A delivery robot's wheel turns on a fixed axle that is clamped under a flat steel leaf, and this piece holds the axle from below. Measured from the axle's axis at the leaf's centreline, the axle is 16 mm in diameter and crosses the leaf, which is 50 mm wide and rests on a flat 6.5 mm above the axis; a clamp over the leaf has four M8 threads on a 28 x 28 mm square about the same centre. The wheel's middle plane is 68 mm outboard and brings up to 440 N upward, 350 N sideways at the ground 102.5 mm below, and 18 N m about the axle. The wheel's turning face begins 35 mm outboard, nothing may hang more than 32 mm below the axis, and road salt gets everywhere. We need 600 a year.

The joint must not slip, so the screws have to squeeze the axle itself. The seat is a block with a 16 mm channel, round at the bottom, and its top stops 1 mm short of the leaf. All the clamping force then goes through the axle's flat, which also resists the motor's torque.

Wheel loads make 440 x 68 + 350 x 102.5 = 66 N m, or 2.4 kN across the 28 mm screw pitch. M8 screws at 20 N m give about 12.5 kN each. The price is bending under the axle: 25 kN x 14 mm on a section 57 mm long and 15 mm deep is 164 MPa, against about 275 MPa at yield for 6061-T6.

The block ends 32 mm outboard, 3 mm from the wheel. Counterbores 5 mm deep leave the screw heads 26 mm below the axis. It is milled in two set-ups, then anodised against salt.

The model, in build123d:

```python
"""Axle seat."""

from build123d import *

SIDES = (-1, 1)
AXLE_D = 16
SEAT_IN, SEAT_OUT, SEAT_L, SEAT_BOTTOM, SEAT_TOP = -25, 32, 52, -23, 5.5
AXLE_BOLTS = (28, 28)
HEAD_BORE = (14, 5)
CLEAR = {3: 3.4, 4: 4.5, 5: 5.5, 6: 6.6, 8: 9, 12: 12.5}
X, Y, Z = Vector(1, 0, 0), Vector(0, 1, 0), Vector(0, 0, 1)
DOWN = (Align.CENTER, Align.CENTER, Align.MAX)
CUT = Mode.SUBTRACT


def seat(x, y, z, out):
    """The place of a screw, rivet or sensor whose head looks along out."""
    return Plane((x, y, z), x_dir=Y if abs(out.X) > 0.9 else X, z_dir=out).location


def grid(across, along):
    return [(i * across / 2, j * along / 2) for i in SIDES for j in SIDES]


AXLE_SCREWS = [seat(x, y, SEAT_BOTTOM + HEAD_BORE[1], -Z) for x, y in grid(*AXLE_BOLTS)]


def holes(places, d, depth=8, start=0, mode=CUT):
    with Locations(*(place * Pos(0, 0, -start) for place in places)):
        Cylinder(d / 2, depth, align=DOWN, mode=mode)


def outline(*corners):
    """A face through corners (u, v), or (u, v, radius) where they are rounded."""
    if sum(a[0] * b[1] - b[0] * a[1] for a, b in zip(corners, corners[1:] + corners[:1])) < 0:
        corners = corners[::-1]
    with BuildSketch() as sketch:
        Polygon(*(c[:2] for c in corners), align=None)
        for u, v, radius in (c for c in corners if len(c) == 3):
            fillet(sketch.vertices().sort_by_distance((u, v, 0))[0], radius)
    return sketch.sketch


def rounded(us, vs, radius):
    return outline((us[0], vs[0], radius), (us[1], vs[0], radius), (us[1], vs[1], radius), (us[0], vs[1], radius))


def prism(face, plane, start, end, mode=Mode.ADD):
    extrude(plane.offset(start) * face, amount=end - start, dir=plane.z_dir, mode=mode)


def seat_outline():
    return rounded((SEAT_IN, SEAT_OUT), (-SEAT_L / 2, SEAT_L / 2), 5)


with BuildPart() as part:
    prism(seat_outline(), Plane.XY, SEAT_BOTTOM, SEAT_TOP)
    with BuildSketch(Plane.YZ):
        with Locations((0, AXLE_D / 2)):
            SlotCenterToCenter(AXLE_D, AXLE_D, rotation=90)
    extrude(amount=SEAT_L, both=True, mode=CUT)
    holes(AXLE_SCREWS, CLEAR[8], 30)
    holes(AXLE_SCREWS, *HEAD_BORE, -HEAD_BORE[1])

result = part.part
```
